This beam presses on the front of a transformer's lower yoke and carries the front of three coils. Datum: the beam's centre; x along it, z up.

**Core side**
- Tie plates 60 wide bear on it at x 0 and ±450. An M10 bolt at z −20 holds each, in a steel bush 35 across and 55 deep.
- Bosses 79.5 across and 15 thick lie flush at x ±225, z 0; each takes 19 kN.
- Boards 356 long, 110 high and 10 thick pack the gap to the yoke at x ±225, z −5.

**Through it**
- M16 rods at x ±551, z 27 and x ±571, z −27, in sleeves 25 across; 12.5 kN each.

**Top and underside**
- Six coil supports press down with up to 6.5 kN each. Their 15.5 pegs stand on the middle line, 112 either side of x 0 and ±450.
- An M5 clip screw sits at x −653, 12 toward the core.
- Two stools carry the beam at x ±330.

Room: 1400 × 130 high × 70 deep. Indoors; one per transformer, 300 a year.

The rods bend the beam sideways over the outer tie plates, so it needs stiffness in its shallow direction. A sawn S235 tube 110 × 60 × 5, 1350 long, gives it. Two rods pull 25 kN at a mean x of 561, and the tie plate's edge is at 480: 25,000 × 81 / 30,000 mm³ = 68 MPa.

All other features are drilled:

- four holes 25.25 through both walls for the rod sleeves;
- three holes 35.5 in the core-side wall for the bushes, with 11 opposite for their bolts;
- two holes 80 in the core-side wall for the bosses, which fit within the 94 of flat between the tube's corners;
- six holes 16 on top, which give the pegs 0.5 of play;
- one hole for the M5 clip screw.

The round holes in the core-side face have a 3 mm bevel. The weld fills it and can be ground flush, so the face still lies flat against the core's packing.

The model, in OpenSCAD:

```openscad
// Lower front beam.

$fn = 96;
eps = 0.01;

PITCH = 450;
PHASES = [-PITCH, 0, PITCH];
CORE_Y = 260 / 2;
BEAM_L = 1350;
BEAM_H = 110;
BEAM_W = 60;
BEAM_R = 8;
BEAM_T = 5;
LOW_BEAM_Z = 195;
TIE_T = 8;
TIE_STRIP_T = 2;
LOW_PIN_Z = 175;
BEAM_IN = CORE_Y + TIE_STRIP_T + TIE_T;
BEAM_Y = BEAM_IN + BEAM_W / 2;
CLAMP_RODS = [for (side = [-1, 1], p = [[551, 27], [571, -27]]) [side * p[0], p[1]]];
ROOT_GAP = 0.5;  // round what is let into a beam's inner wall; the seam fills the bevel and is ground flush
WELD_BEVEL = 3;
SPACER_HOLE = 25.25;
TIE_SPACER_D = 35;
WINDOWS_X = [-PITCH / 2, PITCH / 2];
YOKE_BOSS_HOLE = 80;
FRONT_C = -45;
BLOCK_SEAT_R = 168;  // from the centre of a coil's front round to a peg on the beam's centre line
PEG_HOLE = 16;
FRONT_BLOCK_A = asin((BEAM_Y + FRONT_C) / BLOCK_SEAT_R);
CONDUIT_X = -670;
CROSS_CLIP_Y = 158;
CLIP_SCREW = 17;
TIE_BOLT_HOLE = 11;  // M10, clear

// Rotations that point z along a face's normal
UP = [0, 0, 0];
REAR = [-90, 0, 0];
FRONT = [90, 0, 0];

// Where the pegs of the six coil supports stand along the beam.
function seats_x(angle) = [for (x = PHASES, side = [-1, 1]) x + side * BLOCK_SEAT_R * cos(angle)];

// Holes into a face that looks along way, with an optional bevel at the mouth.
module drill(points, way, d, depth, bevel = 0) {
    for (p = points)
        translate(p) rotate(way) {
            translate([0, 0, -depth - eps])
                cylinder(d = d, h = depth + 2 * eps);
            if (bevel > 0)
                translate([0, 0, -bevel])
                    cylinder(r1 = d / 2, r2 = d / 2 + bevel + eps, h = bevel + eps);
        }
}

module rounded_rectangle(w, h, r) {
    offset(r = r) square([w - 2 * r, h - 2 * r], center = true);
}

// The tube with its holes for spacers, bosses and tie bolts.
module beam() {
    tie_z = LOW_PIN_Z - LOW_BEAM_Z;
    difference() {
        rotate([90, 0, 90])
            linear_extrude(BEAM_L, center = true)
                difference() {
                    rounded_rectangle(BEAM_W, BEAM_H, BEAM_R);
                    rounded_rectangle(BEAM_W - 2 * BEAM_T, BEAM_H - 2 * BEAM_T, BEAM_R - BEAM_T);
                }
        drill([for (p = CLAMP_RODS) [p[0], BEAM_W / 2, p[1]]], REAR, SPACER_HOLE, BEAM_W, WELD_BEVEL);
        // tie spacers and their bolts
        drill([for (x = PHASES) [x, BEAM_W / 2, tie_z]], REAR, TIE_SPACER_D + ROOT_GAP, BEAM_T, WELD_BEVEL);
        drill([for (x = PHASES) [x, -BEAM_W / 2, tie_z]], FRONT, TIE_BOLT_HOLE, BEAM_T);
        drill([for (x = WINDOWS_X) [x, BEAM_W / 2, 0]], REAR, YOKE_BOSS_HOLE, BEAM_T, WELD_BEVEL);
    }
}

difference() {
    beam();
    drill([for (x = seats_x(FRONT_BLOCK_A)) [x, 0, BEAM_H / 2]], UP, PEG_HOLE, BEAM_T);
    drill([[CONDUIT_X + CLIP_SCREW, BEAM_Y - CROSS_CLIP_Y, BEAM_H / 2]], UP, 5, BEAM_T);  // M5, conduit clip
}
```
